Fourteen magnets spin round the outside of a motor's core, and this ring holds them and closes the magnetic circuit behind them. Measured from its rear end, the magnets lie from 1.3 to 31.3 mm with their backs on a 45.2 mm circle and a 0.1 mm adhesive line behind. Each is 7.5 mm wide, weighs 3 g and sends out about 1.0 T. A plastic locating ring, 47.3 mm across and 1.3 mm high, sits under them. At the front, a bell with a spigot 45.45 mm across and 2.5 mm long is pressed in, and its 50 mm shoulder lands at 34 mm. The motor may be 60 mm across. The ring turns at up to 21,400 rpm outdoors, in spray, and passes 0.84 N·m to the bell. 5,000 a year are wanted.

The ring must conduct flux, so it is steel: S355, turned from tube to save cutting out a solid core, and painted against rust on the outside only. Bore, counterbore and front face are masked: 0.05 mm of paint in the bore would triple the spigot's interference, and the magnets would be glued to paint instead of steel. Adhesive keeps the spray off this bare steel: it is spread between the magnets as well as behind them, and the bell is pressed in with retaining compound.

The bore is 45.4 mm, which suits the magnets' adhesive line and gives the spigot 0.05 mm of interference. An outside of 50 mm runs flush with the bell and leaves a 2.3 mm wall. Half a magnet's flux crosses it: 1.0 T × 3.75 / 2.3 = 1.6 T, short of saturation. A wall of 1.9 mm would be asked for 2.0 T.

A 47.4 mm counterbore, 1.3 mm deep, seats the plastic ring. It thins the wall to 1.3 mm, but only below the magnets.

At 21,400 rpm the ring's own mass gives 22 MPa of hoop stress and the magnets 11 MPa, so flux sets the wall, not strength. Chamfers of 0.3 mm lead in the bell and the plastic ring.

CAD program (CadQuery, mm):

```python
"""Can."""

import cadquery as cq

BODY_D = 50
LEAD_IN = 0.3
EDGE = 0.2
STATOR_D = 41
AIR_GAP = 0.3
MAGNET_T = 1.8
MAGNET_BOND = 0.1  # toughened epoxy, kept to this line by its glass beads and cured at 60 C, the middle of its working range
CAN_L = 34
CAN_BORE = STATOR_D + 2 * (AIR_GAP + MAGNET_T + MAGNET_BOND)
CAGE_D = 47.3
CAGE_H = 1.3
CAGE_SEAT = CAGE_D + 0.1  # counterbore in the can's open end, bonded

r, bore, seat = BODY_D / 2, CAN_BORE / 2, CAGE_SEAT / 2
section = [
    (seat + LEAD_IN, 0),
    (r - EDGE, 0),
    (r, EDGE),
    (r, CAN_L - EDGE),
    (r - EDGE, CAN_L),
    (bore + LEAD_IN, CAN_L),
    (bore, CAN_L - LEAD_IN),
    (bore, CAGE_H),
    (seat, CAGE_H),
    (seat, LEAD_IN),
]
can = cq.Workplane("XZ").polyline(section).close().revolve(360, (0, 0), (0, 1))

result = can
```
